- Carries the right-hand (seen from ahead) drive thruster of a small underwater drone outboard of its stern, and leads its cable into the hull. 2,000 a year.
- Datum, in mm: x from the centre plane, y aft, z above the floor. Thruster axis: along y, at x 131, z 45.
- Thruster carrier, entering from aft: 69.6 across from y 106, with a 72 rim that ends at y 140.6; bore 66; a locating notch in its front edge, 4 mm wide and 1.8 deep, at the lower outboard side, 45° from level. Its cable leaves opposite the notch, at y 122.5.
- A guard ring closes the aft end at y 177. Its sleeve is 72 to 73 across, its barbs 74.
- Opening in the stern at x 46: y 93 to 139, z 78 to 109.
- Inside the stern: a post with an M4 screw at x 27, y 111.5, top at z 82.5; a clamping plate lies at z 86.5.
- A rear half closes the arm from y 116 aft. Its own tongue takes two more M4 screws under the same plate, which also clamps the left-hand arm, this one's mirror image.
- Cable plug: 13.9 across.
- Thrust: 21 N either way, in fresh or salt water.

The thrust line runs about 48 mm below the arm's root, so 21 N twists the arm with 1.0 N m as well as bending it. A closed box resists that best. I mould the duct and the front half of a hollow arm in one piece of PC-ABS, with 2.5 mm walls in the arm, open at y 116, where the rear half is welded on over two pins.

In the bore, a ledge at y 106 takes the thrust ahead, and a key beside it clocks the carrier. Near the aft end a groove 74.4 across and 3 mm wide catches the ring's barbs, which hold against reverse thrust. The groove is square-edged and would lock the mould's core, so it is milled after moulding. Two notches in the end let a blade prise the ring off.

A 14.5 mm hole, slanting up and inward, passes the 13.9 mm plug from duct to arm. At the root, a 4 mm tongue lies between post and plate, stiffened by an upright spine up to 24 mm high.

The model, in build123d:

```python
"""Right rear duct."""

import math
from functools import cache
from build123d import *

WALL = 2.5
DRAFT = math.tan(math.radians(0.6))
SHUT_OFF = math.tan(math.radians(3.2))  # draft of an opening's edge, where the halves of its mould shut on each other
BELLY = 44
DECK = 126
DUCT_END_R = (36.8, 38.6)
REAR_X, REAR_Z, REAR_Y, REAR_R, REAR_MOTOR_Y = 131, 45, (102, 177), 40.5, 120
BORE_R = 33
LINER_R = 34.8
LINER_Z = (-14, 20.6)
LINER_RIM_R = 36
PRISE = (6, 1)  # notches for a blade under the guard ring: width, height
KEY_W, KEY_H = 4, 1.8  # the carrier's notch: width, depth; the key is 0.3 narrower and 0.2 lower
REAR_ARM = [((30, 78.6), (30, 108.4), 95, 132), ((66, 78), (66, 109), 92, 146), ((73.5, 77.6), (76.5, 108), 91.5, 148.5),
            ((80, 76.2), (87, 104.7), 92, 150), ((85, 72.8), (97, 99.2), 94, 151.5), ((88, 67), (106, 92.3), 98, 152.5),
            ((89.6, 59), (114, 85.5), 102.5, 154), ((92.5, 51), (121, 78.5), 106.5, 155.5), ((97.5, 43), (127, 71.5), 110, 157)]
ARM_SPLIT_Y = 116  # each arm is hollow, and its back is welded on along this plane
ROOT_X, SPINE_Y, SPINE_H = 32.5, (102.5, 106.5), 24  # the root ends just inside the stern, and an upright spine runs on from it
ARM_ROOT = [(0, 80), (60, 80), (52, 94), (46, SPINE_Y[0]), (ROOT_X + 0.1, SPINE_Y[0]), (ROOT_X, SPINE_Y[1]),
            (ROOT_X + SHUT_OFF * (ARM_SPLIT_Y - SPINE_Y[1]), ARM_SPLIT_Y), (ROOT_X + 8, 170), (0, 170)]
CATCH_R, CATCH_W = 37.2, 3  # groove for the rear ring's barbs
ARM_PINS = [(70, 104.6), (107.5, 86)]  # their bosses join the arm's wall
FLANGE_X = 35.8
TONGUE_Z = (82.5, 86.5)
TONGUE_TIP = 1.5
WEB_X, WEB_T = 70, 1.6  # a web carries each tongue on inside the arm
TONGUE_SCREWS, TONGUE_HOLE_D = [(6.5, 122.5), (27, 111.5), (27, 126.5)], 4.1
LEAD_WAY_Y, LEAD_WAY_D = 125, 14.5  # the hole from duct to arm passes the motor's plug
REAR_AXIS = Plane((REAR_X, 0, REAR_Z), (1, 0, 0), (0, 1, 0)).location


def outline(points, plane=Plane.XZ):
    """A face through (u, v); a third number is the radius of an arc that ends there, positive if it turns left."""
    edges = []
    for a, b in zip(points, [*points[1:], points[0][:2]]):
        p, q = Vector(*a[:2]), Vector(*b[:2])
        if len(b) > 2:
            bulge = math.copysign(abs(b[2]) - math.sqrt(b[2] ** 2 - (q - p).length ** 2 / 4), b[2])
            edges.append(Edge.make_three_point_arc(p, (p + q) / 2 + (q - p).normalized().cross(Vector(0, 0, 1)) * bulge, q))
        else:
            edges.append(Edge.make_line(p, q))
    return Face(Wire(edges)).moved(plane.location)


def turned(points):
    """A solid of revolution about z through (radius, z)."""
    return Solid.revolve(outline(points), 360, Axis.Z)


def peg(x, y, d, z0, z1, draft=DRAFT):
    """An upright pin that is d across at z0 and widens toward z1."""
    return Pos(x, y) * turned([(0, z0), (d / 2, z0), (d / 2 + draft * abs(z1 - z0), z1), (0, z1)])


def pad(x, y, width, length, z0, z1, radius=0.0, draft=2 * DRAFT):
    """An upright block of that size at z0, which widens toward z1."""
    ends = []
    for z, more in ((z0, 0), (z1, draft * abs(z1 - z0))):
        face = Face.make_rect(width + 2 * more, length + 2 * more)
        ends.append(Pos(x, y, z) * (face.fillet_2d(radius + more, face.vertices()) if radius else face).outer_wire())
    return Solid.make_loft(ends, ruled=True)


def arch(a, b, rise, lean=0.04):
    """A streamlined half section that stands on the line from a to b."""
    a, b, rise = Vector(a), Vector(b), Vector(rise)
    poles = [a + (b - a) * u + rise * v for u, v in ((0, 0), (lean / 3, 0.8), (0.22, 1.2), (0.78, 1.2), (1 - lean / 3, 0.8), (1, 0))]
    return Wire([Edge.make_bezier(*poles), Edge.make_line(b, a)])


def straight_arm_row(x):
    """A section of the rear arm's straight part, which lies between its first two rows."""
    a, b = ([low[1], high[1], *ends] for low, high, *ends in REAR_ARM[:2])
    share = (x - REAR_ARM[0][0][0]) / (REAR_ARM[1][0][0] - REAR_ARM[0][0][0])
    low, high, *ends = (p + (q - p) * share for p, q in zip(a, b))
    return (x, low), (x, high), *ends


@cache
def rear_arm_half(way, inset=0.0):
    """The front (way -1) or rear (way 1) half of the right rear arm, or the room in it."""
    rows, past = [], inset / 4
    for low, high, *ends in [*map(straight_arm_row, range(REAR_ARM[0][0][0], REAR_ARM[1][0][0], 9)), *REAR_ARM[1:]]:
        a, b = (Vector(x, ARM_SPLIT_Y - way * past, z) for x, z in (low, high))
        along = (b - a).normalized() * inset
        rows.append(arch(a + along, b - along, (0, ends[way > 0] - ARM_SPLIT_Y - way * (inset - past), 0)))
    return Solid.make_loft(rows)


def rear_barrel(more=0.0):
    """The right rear duct's outside: radius, y."""
    return [(REAR_R - 3.5 + more, REAR_Y[0]), (REAR_R - 1.2 + more, REAR_Y[0] + 2.5, 3.2), (REAR_R + more, ARM_SPLIT_Y - 0.5, 62),
            (REAR_R - 0.4 + more, 145), (DUCT_END_R[1] + more, REAR_Y[1], 420)]


def rear_body(more=0.0):
    return REAR_AXIS * turned([(0, REAR_Y[0]), *rear_barrel(more), (0, REAR_Y[1])]).rotate(Axis.Z, 60)


def arm_root():
    return Solid.extrude(outline(ARM_ROOT, Plane.XY.offset(60)), (0, 0, 70))


def arm_pins(way, d, start, length):
    return [Plane((x, ARM_SPLIT_Y, z), (1, 0, 0), (0, way, 0)).location * peg(0, 0, d, start, start + length) for x, z in ARM_PINS]


def lead_way():
    """Where the motor's lead leaves the right rear duct for the arm."""
    way = Vector(-1, 0, 1).normalized()
    return Plane(Vector(REAR_X, LEAD_WAY_Y, REAR_Z) + way * BORE_R, z_dir=way)


def drafted_block(x0, x1, z0, z1, front, rear, at=SPINE_Y[1], way=1):
    """A block of that size at y = at, which thins toward its rear (way 1) or front (way -1) edge."""
    ends = []
    for y in (rear, front):
        more = way * DRAFT * (at - y)
        ends.append(outline([(x0 - more, z0 - more), (x1 + more, z0 - more), (x1 + more, z1 + more), (x0 - more, z1 + more)],
                            Plane.XZ.offset(-y)).outer_wire())
    return Solid.make_loft(ends, ruled=True)


def arm_web(way):
    """The web in the arm's front (way -1) or back (way 1)."""
    low, (front, rear) = (sum(TONGUE_Z) - WEB_T) / 2, sorted((ARM_SPLIT_Y, ARM_SPLIT_Y + way * 35))
    return drafted_block(FLANGE_X - 1, WEB_X, low, low + WEB_T, front, rear, ARM_SPLIT_Y, -way)


def tongue_holes(way):
    return [(x, y) for x, y in TONGUE_SCREWS if way * (y - ARM_SPLIT_Y) > 0]


@cache
def rear_duct_moulding():
    ledge, foot = REAR_MOTOR_Y + LINER_Z[0], TONGUE_Z[0] - 1
    with BuildPart() as duct:
        add(rear_arm_half(-1))
        add(rear_arm_half(-1, WALL).cut(REAR_AXIS * peg(0, 0, 2 * REAR_R + 0.2, ARM_SPLIT_Y + 2, REAR_Y[0] - 12)), mode=Mode.SUBTRACT)
        # Flange, web, spine, tongue and locating pins
        flange = drafted_block(ROOT_X - 1, FLANGE_X, BELLY, DECK, SPINE_Y[0] - 10, ARM_SPLIT_Y)
        add([part.intersect(rear_arm_half(-1, WALL / 2)).solids()[0] for part in (flange, arm_web(-1), *arm_pins(-1, 4, 0, 30))])
        add(arm_root(), mode=Mode.SUBTRACT)
        spine = [(TONGUE_TIP - 1, foot), (ARM_ROOT[3][0], foot), (ARM_ROOT[3][0], foot + SPINE_H), (ROOT_X - 3, foot + SPINE_H),
                 (TONGUE_TIP - 1, foot + SPINE_H / 3)]
        extrude(outline(spine, Plane.XZ.offset(-SPINE_Y[1])), SPINE_Y[1] - SPINE_Y[0], dir=(0, -1, 0), taper=1)
        add(drafted_block(TONGUE_TIP, FLANGE_X - 1, *TONGUE_Z, SPINE_Y[1] - 1, ARM_SPLIT_Y))
        add(arm_pins(1, 2.3, 2.5, -3))
        add(rear_body())
        bore = [(0, REAR_Y[0] - 1), (BORE_R + 3.2, REAR_Y[0] - 1), (BORE_R + 0.2, ledge - 1), (BORE_R + 0.2, ledge),
                (LINER_R + 0.15, ledge), (LINER_R + 0.2, ledge + 2),
                (LINER_RIM_R - 0.05, ledge + 4), (CATCH_R - 0.5, REAR_Y[1] - 0.8), (CATCH_R + 0.5, REAR_Y[1] + 1), (0, REAR_Y[1] + 1)]
        add(REAR_AXIS * turned(bore), mode=Mode.SUBTRACT)
        add(REAR_AXIS * Rot(0, 0, 45) * pad(LINER_R - 0.4, 0, 2, KEY_W - 0.3, ledge + KEY_H - 0.2, ledge - 0.5))
        add([REAR_AXIS * Rot(0, 0, a) * pad(CATCH_R, 0, 6, PRISE[0], REAR_Y[1] - PRISE[1], REAR_Y[1] + 1) for a in (45, 225)], mode=Mode.SUBTRACT)
        # A shallow line along the outer side; the duct has no seam there
        start, line = rear_barrel(0.05)[1][:2], rear_barrel(-0.25)[2:]
        extrude(REAR_AXIS * outline([start, *line, (REAR_R + 2, REAR_Y[1]), (REAR_R + 2, start[1])]), 0.3, both=True, mode=Mode.SUBTRACT)
    return duct.part


@cache
def make_right_rear_duct():
    with BuildPart() as duct:
        add(rear_duct_moulding())
        add([peg(x, y, TONGUE_HOLE_D, TONGUE_Z[0] - 1, TONGUE_Z[1] + 1, 0) for x, y in tongue_holes(-1)], mode=Mode.SUBTRACT)
        add(Solid.make_cylinder(LEAD_WAY_D / 2, 9, lead_way()), mode=Mode.SUBTRACT)
        add(REAR_AXIS * peg(0, 0, 2 * CATCH_R, REAR_Y[1] - WALL - CATCH_W, REAR_Y[1] - WALL, 0), mode=Mode.SUBTRACT)
    return duct.part


result = make_right_rear_duct()
```
